The upper run of a robot's rubber track passes over return rollers, and this part cushions the contact. It sits on an aluminium rim of 108 mm diameter and 42 mm width, and any outside diameter from 116 to 124 mm suits the track, whose tension can be adjusted. When the drive pulls backward at its peak, each one is pressed with about 210 N, it turns at up to 800 rpm in grit and water, and 400 are needed a year.

The load is small, but the surface sees grit at speed, so wear and a sure hold on the rim matter most. Natural rubber resists abrasion and damps the track's slap.

The ring is pressed in a two-part mould, a modest tool that 400 a year can carry. It is 42 mm wide to use the whole rim, and about 120 mm outside once it is on the rim, which gives about 6 mm of rubber.

The ring is moulded at 106 mm inside and 118 mm outside, smaller than it sits, and an adhesive bonds it to the rim. A bore of this size varies by about 0.5 mm either way in moulded rubber, so a ring of 108.04 mm, with 0.02 mm all round for the adhesive, could sit loose, with a gap of up to 0.27 mm all round. At 106 mm the ring stretches by about 2% onto the rim, and by 1.4% even with the widest bore. It grips the rim while the adhesive sets, and measures about 120 mm outside once it is on. The two outer edges have 2 mm chamfers, so that no sharp lip is there for the track to tear up. The section is a plain rectangle otherwise, and comes out of the mould without undercuts.

CAD program (CadQuery, mm):

```python
"""Roller tyre."""

import cadquery as cq

ROLLER_R = 60
TYRE_T = 6
TYRE_STRETCH = 1  # the ring is moulded with so much less radius, and stretched onto its rim
WHEEL_W = 42


def tyre(radius, width=WHEEL_W):
    return (
        cq.Workplane("XY")
        .circle(radius)
        .extrude(width)
        .edges("%CIRCLE")
        .chamfer(2)
        .faces(">Z")
        .workplane()
        .hole(2 * (radius - TYRE_T))
    )


def make_roller_tyre():
    return tyre(ROLLER_R - TYRE_STRETCH)


result = make_roller_tyre()
```
